The mouth of a folding charcoal grill is framed by a closed loop made of two equal pieces, permanently joined; this is one of them. Datum: centre of the loop; x lengthwise, y across.

- Side walls turn on the loop at y = ±88.5, in curls with 3.3 mm bores that cover |x| < 191.
- End panels turn on it at x = ±199, in equal curls that cover |y| < 76.
- The loop must not slide lengthwise in the side curls.
- At each corner a 3 mm upright peg at |x| = 194.5, |y| = 82 drops inside the loop with at least 1 mm of room.
- Joints must not hinder turning or scratch a hand.
- The user lifts the grill by it: up to 72 N loaded.
- Hot, greasy, washed.
- 60,000 pieces a year.

Each half is a U of 3 mm stainless 430 wire, which gives 0.3 mm of play in the 3.3 mm curls. A wire bender makes it with two equal bends, and the same piece turned round makes the other half.

The ends meet at the middle of the long sides. There the butt welds lie inside the side walls' curls, out of reach of the hand, and are dressed flush so that the walls still turn. A 0.5 mm chamfer on each end takes the metal that the weld pushes out.

The corner radius is 7.5 mm on the centre line. The straight therefore ends at |x| = 191.5, only 0.5 mm past the side curls, and the bend stops the loop from sliding. The inside radius of 6 mm still leaves about 1.3 mm round the peg.

The part in CadQuery (millimetres):

```python
"""Rim."""

import cadquery as cq

WIRE = 3  # diameter
RIM_X = 199
RIM_Y = 88.5
RIM_R = 7.5  # the corners keep the rim from sliding in the side curls
WELD_CHAMFER = 0.5  # takes the upset of the rim's butt welds

# the two halves meet inside the side curls
RIM_PATH = (
    cq.Workplane("XY")
    .moveTo(0, -RIM_Y)
    .lineTo(RIM_X - RIM_R, -RIM_Y)
    .tangentArcPoint((RIM_R, RIM_R))
    .lineTo(RIM_X, RIM_Y - RIM_R)
    .tangentArcPoint((-RIM_R, RIM_R))
    .lineTo(0, RIM_Y)
)

rim = (
    cq.Workplane("YZ", origin=(0, -RIM_Y, 0))
    .circle(WIRE / 2)
    .sweep(RIM_PATH)
    .faces("<X")
    .edges()
    .chamfer(WELD_CHAMFER)
)

result = rim
```
